- Links four linear carriages to the base that carries a grinder; it moves with them.
- Datum: middle of the sole, in the plane of the carriage faces; z up, front −y.
- Carriages behind that plane: 27 wide, centred on x ±17, z 36 and 71, each with M3 on 20 x 15 mm (15 along z). One pair needs a shoulder; the other must find its own place.
- Base under the sole: M5 from below at (±5.5, −15.5) and (±5.5, −1); 4 mm dowels at (±20, −3.5).
- Stop blocks on the front at (±26, 71): M4 each, about 0.8 kN upward.
- Room: a cylinder in front at y −8.2. Fully in, the housing floor comes within 12 mm of the sole forward of y −9. Behind, a fixed plate at y 11, and rails from x ±11 outward. At the sides, the housing's walls at x ±32. On the base, a coupling's flange from y −21.5 forward.
- Loads: 100 N sideways 170 mm below the sole, 49 N at 100 mm, and a 2.7 N m couple.
- 400 a year.

There are only 8.2 mm in front of the carriages, so the plate is 7 mm thick and its stiffness comes from a rib behind it. The carriages leave a 7 mm gap. The rib fills 6.7 mm of it and is 9.5 mm deep. Its right side is the shoulder for one pair, and the 0.3 mm left over lets the other pair settle.

The weakest section is the lower row of screw holes. It carries 19.8 + 6.3 + 2.7 = 28.8 N m, and 28,800 × 11.4 / 5,090 gives 64 MPa.

The foot has a toe 11.5 mm high, which just passes under the housing floor, and a heel 20 mm wide that runs between the rails. Together they spread the four M5.

A keyway 7 mm wide and 1.5 mm deep takes the blow from the stop blocks, so their screws aren't sheared. 7075-T6 gives the threads and the keyway's edge a good margin. Carriage seats, shoulder and sole are milled in one set-up.

The part in build123d (millimetres):

```python
"""Upright."""

from build123d import *

DOWN = (0, 0, -1)
FRONT = (0, -1, 0)
ABOVE, BELOW = (Align.CENTER, Align.CENTER, Align.MIN), (Align.CENTER, Align.CENTER, Align.MAX)
SIDES = (-1, 1)
G1_8, G1_4 = 9.73, 13.157  # ISO 228 pipe threads, major diameter
TAP_DRILL = {2.5: 2.05, 3: 2.5, 4: 3.3, 5: 4.2, 6: 5, 10: 9, 12: 11, G1_8: 8.8, G1_4: 11.8}
CLEARANCE = {2.5: 2.9, 3: 3.4, 4: 4.5, 5: 5.5, 6: 6.6}
COUNTERBORE = {2.5: 5, 3: 6, 4: 8, 5: 9.5, 6: 11}
DOWEL_D = 4
DOWEL_HOLE = 7
DOWEL_SLOT = 5.5
LEAD_IN, REAMER_ROOM = 0.4, 0.6
FLANGE_PIN = 6
DECK_Z = 19.5  # height of the sole above the base's underside, from which CARRIAGE_Z is measured too
RAIL_X = 17
CARRIAGE_W = 27
CARRIAGE_PITCH = 35
CARRIAGE_Z = 73
CARRIAGE_HOLES = [(i * 7.5, j * 10) for i in SIDES for j in SIDES]  # along and across the rail
CARRIAGE_ZS = [CARRIAGE_Z + s * CARRIAGE_PITCH / 2 for s in SIDES]
UPRIGHT_W, UPRIGHT_T, UPRIGHT_H, UPRIGHT_SINK, UPRIGHT_ROOT_R = 62, 7, 83.5, 4, 2
RIB_D, RIB_R, RIB_PLAY = 9.5, 4.2, 0.3
RIB_SIDES = (CARRIAGE_W / 2 - RAIL_X + RIB_PLAY, RAIL_X - CARRIAGE_W / 2)  # the right carriages bear on it, the left ones find their own place
FOOT_W, TOE_D, TOE_H, HEEL_H, FOOT_THREAD, FOOT_DRILL = 20, 20.5, 11.5, 15.5, 10.5, 12
TOE_SCREWS, HEEL_SCREWS = [[(s * 5.5, y) for s in SIDES] for y in (-15.5, -1)]
UPRIGHT_DOWELS = [(s * 20, -UPRIGHT_T / 2) for s in SIDES]
UPRIGHT_SCREWS = [(s * RAIL_X + across, z + along - DECK_Z) for s in SIDES for z in CARRIAGE_ZS for along, across in CARRIAGE_HOLES]
STOP_X, STOP_Z = 26, CARRIAGE_ZS[1] - DECK_Z
KEYWAY_W = 7
KEYWAY_DEPTH = 1.5


def at(point, axis, x_dir=None):
    """A place whose z points along axis."""
    return Plane(point, x_dir=x_dir, z_dir=axis).location


def facing(axis, points):
    """Places for holes in a face that looks along axis."""
    return Locations(*[at(p, axis) for p in points])


def bore(d, depth):
    Cylinder(d / 2, depth, align=BELOW, mode=Mode.SUBTRACT)


def tapped(d, thread, drill):
    bore(d, thread)
    bore(TAP_DRILL[d], drill)


def counterbored(d, sink, depth):
    bore(CLEARANCE[d], depth)
    bore(COUNTERBORE[d], sink)


def reamed(d, depth):
    """A fitting hole with its lead-in, drilled a little deeper than it is reamed."""
    bore(d, depth)
    if d <= FLANGE_PIN:
        bore(round(d - 0.2, 1), depth + REAMER_ROOM)
    Cone(d / 2, d / 2 + LEAD_IN, LEAD_IN, align=BELOW, mode=Mode.SUBTRACT)


def dowel_slot(depth):
    """The second of two dowels sits in a slot; this one runs along x, and its mouth lies on z = 0."""
    with BuildPart() as slot:
        for mouth, length, taper in ((0, depth, 0), (2 * LEAD_IN, LEAD_IN, 45)):
            with BuildSketch():
                SlotOverall(DOWEL_SLOT + mouth, DOWEL_D + mouth)
            extrude(amount=length, taper=taper)
    return slot.part


left, right = RIB_SIDES
with BuildPart() as upright:
    with Locations((0, -UPRIGHT_T / 2)):
        Box(UPRIGHT_W, UPRIGHT_T, UPRIGHT_H, align=ABOVE)
    with Locations((0, -TOE_D / 2)):
        Box(FOOT_W, TOE_D, TOE_H, align=ABOVE)
    roots = upright.edges().filter_by_position(Axis.Y, -UPRIGHT_T, -UPRIGHT_T).filter_by_position(Axis.X, -FOOT_W / 2, FOOT_W / 2)
    fillet(roots.filter_by_position(Axis.Z, 1, TOE_H), UPRIGHT_ROOT_R)
    with BuildSketch(Plane.XZ) as rib:
        Polygon((-FOOT_W / 2, 0), (FOOT_W / 2, 0), (FOOT_W / 2, HEEL_H), (right, HEEL_H), (right, UPRIGHT_H), (left, UPRIGHT_H), (left, HEEL_H), (-FOOT_W / 2, HEEL_H), align=None)
        fillet(rib.vertices().sort_by_distance((0, HEEL_H, 0))[:2], RIB_R)
    extrude(amount=-RIB_D)
    with facing(FRONT, [(x, -UPRIGHT_T, z) for x, z in UPRIGHT_SCREWS]):
        counterbored(3, UPRIGHT_SINK, UPRIGHT_T)
    with Locations((0, -UPRIGHT_T, STOP_Z)):  # keyway of the stop blocks
        Box(UPRIGHT_W, 2 * KEYWAY_DEPTH, KEYWAY_W, mode=Mode.SUBTRACT)
    with facing(FRONT, [(s * STOP_X, -UPRIGHT_T, STOP_Z) for s in SIDES]):
        bore(4, UPRIGHT_T)
    with facing(DOWN, [(x, y, 0) for x, y in TOE_SCREWS]):
        bore(5, TOE_H)
    with facing(DOWN, [(x, y, 0) for x, y in HEEL_SCREWS]):
        tapped(5, FOOT_THREAD, FOOT_DRILL)
    with facing(DOWN, [(*UPRIGHT_DOWELS[0], 0)]):
        reamed(DOWEL_D, DOWEL_HOLE)
    with Locations(UPRIGHT_DOWELS[1]):
        add(dowel_slot(DOWEL_HOLE), mode=Mode.SUBTRACT)

result = upright.part
```
